Fifteen slim rods join the arms and platforms of a small delta robot. This piece joins each rod's end to a steel ball; the yearly need is 300.

Datum: the ball's centre.
- Ball 4.8 mm across on a 2.5 mm neck. The stud's seat lies 5 mm from the centre, with a 4 mm collar on it.
- It snaps on and off by hand and runs dry.
- It turns freely about the stud, and the rod tilts 45° to either side of square to the stud.
- Play on the ball: 0.05 mm at most, since the linkage magnifies it.
- Rod: 3 mm, threaded M3 × 0.35 over 7.5 mm, its end 11.5 mm from the ball's centre. Turning the link must trim the length, with 1 mm to spare.
- Load: up to 52 N along the rod when a drive stalls.

The lip must spring over the ball, and 300 pieces a year pay for no mould, so the link is sintered in PA12. Powder gives the form but not the fit: the seat is bored to 4.84 mm afterwards, for 0.04 mm of play.

The cup is a 6.8 mm sphere that reaches 1.1 mm past the ball's centre. Its mouth is 4.55 mm, so the ball snaps through 0.25 mm of interference behind a 45° lead-in. Two 2.7 mm scallops in the lip let the neck swing to 45°. The crown stays 0.1 mm clear of the ball, so the boring tool can run out.

The sleeve is 5.4 mm across and ends 18 mm from the ball. It takes 6.5 mm of rod, and its 7.7 mm thread leaves room for trimming. The neck beside the cup keeps about 10 mm², or 5 MPa on average at 52 N. The cup is worse off, since its open side puts a pull 1.4 mm off the middle of the section through the ball's centre. There 52 N × 1.4 mm on a section modulus of 7 mm³ adds 10 MPa, so the lip sees about 15 MPa. Sintered PA12 breaks at about 45 MPa, so it holds.

The model, in FreeCAD:

```python
"""Ball link. The ball's centre at the origin, the cup open toward -y, the sleeve toward +z. The lip springs over the ball."""

import math
import FreeCAD as App
import Part
from FreeCAD import Vector

BALL_D, BALL_PLAY = 4.8, 0.04  # each cup's seat is bored to size, since the linkage magnifies its play
STUD_NECK = 2.5
CUP_D, CUP_LIP = 6.8, 1.1  # the cup reaches so far past the ball's centre
CUP_MOUTH, CUP_CROWN, SINTER_PLAY = 4.55, 3.4, 0.2  # the seat runs from the mouth to the crown; crown and scallops stay as sintered
CUP_LEAD = CUP_LIP - math.sqrt((BALL_D + BALL_PLAY) ** 2 - CUP_MOUTH ** 2) / 2  # a 45 degree lead-in from the lip to the mouth
LINK_TILT = 45  # two scallops in the lip let the neck swing so far
LINK_D, LINK_L = 5.4, 18
ROD_D = 3
ROD_PITCH = 0.35
LINK_DRILL = 8.7
SIDES = (-1, 1)

ORIGIN = Vector(0, 0, 0)
MOUTH_DIR = Vector(0, -1, 0)

# stands clear of the ball, and lets the boring tool run out
crown = Part.makeSphere((BALL_D + SINTER_PLAY) / 2, ORIGIN, MOUTH_DIR)
crown = crown.common(Part.makeCylinder(CUP_CROWN / 2, CUP_D, ORIGIN, -MOUTH_DIR))

# the sleeve's seam lies on the mouth's side, where the flat takes it away
points = [(0, 2), (1.9, 2), (LINK_D / 2, 8), (LINK_D / 2, LINK_L - 2), (LINK_D / 2 - 0.4, LINK_L), (0, LINK_L), (0, 2)]
profile = Part.Face(Part.makePolygon([Vector(0, -r, z) for r, z in points]))
link = profile.revolve(ORIGIN, Vector(0, 0, 1), 360)
link = link.fuse(Part.makeSphere(CUP_D / 2, ORIGIN, MOUTH_DIR)).removeSplitter()

# the mouth's side is flat, to clear the stud
points = [(-CUP_LIP, -CUP_D), (-CUP_LIP, 4.5), (-LINK_D / 2 - 0.1, 10), (-CUP_D, 10), (-CUP_D, -CUP_D), (-CUP_LIP, -CUP_D)]
flat = Part.Face(Part.makePolygon([Vector(-CUP_D, y, z) for y, z in points]))
link = link.cut(flat.extrude(Vector(2 * CUP_D, 0, 0)))

link = link.cut(Part.makeSphere((BALL_D + BALL_PLAY) / 2, ORIGIN, MOUTH_DIR))
lead = Part.makeCone(CUP_MOUTH / 2 + CUP_LEAD - CUP_LIP, CUP_MOUTH / 2 + CUP_LEAD, CUP_LIP, ORIGIN, MOUTH_DIR)
link = link.cut(lead.rotated(ORIGIN, Vector(0, 1, 0), 90))  # its seam falls in a scallop
link = link.cut(crown)

for s in SIDES:
    a = math.radians(90 + s * LINK_TILT)
    neck_dir = Vector(0, -math.sin(a), math.cos(a))
    link = link.cut(Part.makeCylinder((STUD_NECK + SINTER_PLAY) / 2, CUP_D, ORIGIN, neck_dir))

# sintered at the core's size, and tapped
link = link.cut(Part.makeCylinder((ROD_D - ROD_PITCH) / 2, LINK_DRILL, Vector(0, 0, LINK_L - LINK_DRILL)))

result = link.removeSplitter()
Part.show(result)
```
